- Heights are from the gearbox's lower joint face, along the shaft.
- Job: takes torque from a gear wheel and drives a toothed bar; one turn must move the bar 66.8 mm.
- Wheel: 12 mm bore, 22.8 to 34.8 mm, pressed on with a 4 x 4 x 10 mm key. It brings up to 5.4 N m and a tooth force of 300 N.
- Lower bearing: 15 x 28 x 7 mm, from 35 mm.
- Toothed bar: 20 mm round, crossing at 68 mm, its axis 20 mm from the shaft's. Module 1.25, 20°, pitch line 8.75 mm from its axis, teeth 13.8 mm wide at the root. Peak force 450 N, either way.
- Upper bearing: 10 x 22 x 6 mm, from 82 mm.
- About 40 r/min, in grease, 5,000 shafts a year.

A travel of 66.8 mm a turn at module 1.25 means 17 teeth. The axis distance then leaves 20 - 8.75 - 10.625 = 0.625 mm, which is a profile shift of +0.5. I cut the pinion into the shaft: its root is 19.4 mm across, and a separate one would need another key. It is 18 mm wide, so it covers the bar's teeth with room for misalignment.

From the pinion the diameters only fall, through 18, 15 and 12 mm downward and 13 and 10 mm upward. Each bearing and the wheel therefore go on from their own end. Under the keyseat, counted as a 9.5 mm round, 5.4 N m gives 32 MPa in torsion.

The blank is turned and hobbed from 16MnCr5, then carburised for hard flanks over a tough core. The three seats are ground afterwards, and each has a relief 0.9 mm wide for the grinding wheel to run out.

The model, in CadQuery:

```python
"""Output shaft."""

from math import acos, cos, degrees, hypot, pi, radians, sin, tan
import cadquery as cq

CASE_H = 40
LEAD_IN = 0.4


class Gear:
    def __init__(self, module, teeth, shift):
        self.module = module
        self.teeth = teeth
        self.shift = shift

    @property
    def pitch_r(self):
        return self.module * self.teeth / 2

    @property
    def tip_r(self):
        return self.pitch_r + self.module * (1 + self.shift)

    @property
    def root_r(self):
        return self.pitch_r - self.module * (1.25 - self.shift)


PRESSURE_ANGLE = 20
BACKLASH = 0.08  # times the module, on each gear
RACK_PINION = Gear(1.25, 17, 0.5)
FINAL_Z = 22.8
FINAL_L = 12
FINAL_BORE = 12
WHEEL_PRESS = 0.03
RELIEF_W, RELIEF_DEPTH = 0.9, 0.2  # grinding reliefs
KEY_B = 4
KEY_L = 10
KEY_SHAFT_DEPTH = 2.5
LOWER_BEARING = (15, 28, 7, 19.2)  # 6902
UPPER_BEARING = (10, 22, 6, 13.8)  # 6900
RACK_Z = 28  # above CASE_H, as is UPPER_BEARING_Z
UPPER_BEARING_Z = 42
RACK_PINION_W = 18
LOWER_BEARING_Z = 35


def slope(angle):
    return tan(radians(angle))


def polar(r, angle):
    return r * cos(radians(angle)), r * sin(radians(angle))


def half_section(*points):
    """A section of (radius, height) points, to revolve about Z."""
    return cq.Workplane("XZ").polyline(points).close()


def shaft_outline(start, steps, edge=LEAD_IN):
    """Outline of a stepped shaft, (diameter, upper end) for each step, with all outer corners chamfered."""
    points, low = [], start
    for k, (d, high) in enumerate(steps):
        r = d / 2
        below = min(edge, r - (steps[k - 1][0] / 2 if k else 0))
        above = min(edge, r - (steps[k + 1][0] / 2 if k + 1 < len(steps) else 0))
        points += [(r - below, low), (r, low + below)] if below > 0 else [(r, low)]
        points += [(r, high - above), (r - above, high)] if above > 0 else [(r, high)]
        low = high
    return [p for p, q in zip(points, [None] + points) if q is None or hypot(p[0] - q[0], p[1] - q[1]) > 1e-6]


def shaft(start, steps, reliefs):
    """A turned shaft; reliefs are (seat diameter, shoulder, the way to the seat)."""
    outline = half_section((0, start), *shaft_outline(start, steps), (0, steps[-1][1]))
    blank = outline.revolve(360, (0, 0), (0, 1))
    for d, z, way in reliefs:
        floor, far = d / 2 - RELIEF_DEPTH, z + way * RELIEF_W
        groove = half_section((floor, z), (d, z), (d, far), (floor, far))
        blank = blank.cut(groove.revolve(360, (0, 0), (0, 1)))
    return blank


def tooth_spaces(gear, z0, z1):
    """What the hob takes away between z0 and z1. At z0 a tooth points along +X."""
    pressure = radians(PRESSURE_ANGLE)
    base_r = gear.pitch_r * cos(pressure)
    thick = (pi / 2 + 2 * gear.shift * slope(PRESSURE_ANGLE) - BACKLASH) / gear.teeth
    involute = lambda a: tan(a) - a
    half = lambda r: degrees(thick + involute(pressure) - involute(acos(min(base_r / r, 1))))
    step, blend = 360 / gear.teeth, 0.25 * gear.module
    foot, over = gear.root_r + blend, gear.tip_r + 0.05
    middle = (foot + over) / 2
    run = half(foot) + degrees(0.7 * blend / gear.root_r)

    spaces = cq.Workplane("XY", origin=(0, 0, z0)).circle(gear.tip_r + 1).moveTo(*polar(foot, -half(foot)))
    for a in (k * step for k in range(gear.teeth)):
        spaces = (
            spaces.threePointArc(polar(middle, a - half(middle)), polar(over, a - half(over)))
            .lineTo(*polar(over, a + half(over)))
            .threePointArc(polar(middle, a + half(middle)), polar(foot, a + half(foot)))
            .lineTo(*polar(gear.root_r, a + run))
            .lineTo(*polar(gear.root_r, a + step - run))
            .lineTo(*polar(foot, a + step - half(foot)))
        )
    return spaces.close().extrude(z1 - z0)


RACK_PINION_Z = (CASE_H + RACK_Z - RACK_PINION_W / 2, CASE_H + RACK_Z + RACK_PINION_W / 2)
LOWER_SHOULDER, UPPER_SHOULDER = LOWER_BEARING_Z + LOWER_BEARING[2], CASE_H + UPPER_BEARING_Z
OUTPUT_STEPS = [(FINAL_BORE + WHEEL_PRESS, FINAL_Z + FINAL_L), (LOWER_BEARING[0], LOWER_SHOULDER), (18, RACK_PINION_Z[0]),
                (2 * RACK_PINION.tip_r, RACK_PINION_Z[1]), (13, UPPER_SHOULDER), (UPPER_BEARING[0], UPPER_SHOULDER + UPPER_BEARING[2])]
OUTPUT_RELIEFS = [(FINAL_BORE + WHEEL_PRESS, FINAL_Z + FINAL_L, -1), (LOWER_BEARING[0], LOWER_SHOULDER, -1), (UPPER_BEARING[0], UPPER_SHOULDER, 1)]
OUTPUT_START = FINAL_Z - 0.5
KEY_Z = FINAL_Z + KEY_L / 2 + 0.8


def make_output_shaft():
    keyway = (
        cq.Workplane("YZ", origin=(FINAL_BORE / 2 - KEY_SHAFT_DEPTH, 0, KEY_Z))
        .slot2D(KEY_L, KEY_B, 90)
        .extrude(KEY_B)
    )
    return (
        shaft(OUTPUT_START, OUTPUT_STEPS, OUTPUT_RELIEFS)
        .cut(tooth_spaces(RACK_PINION, *RACK_PINION_Z))
        .cut(keyway)
    )


result = make_output_shaft()
```
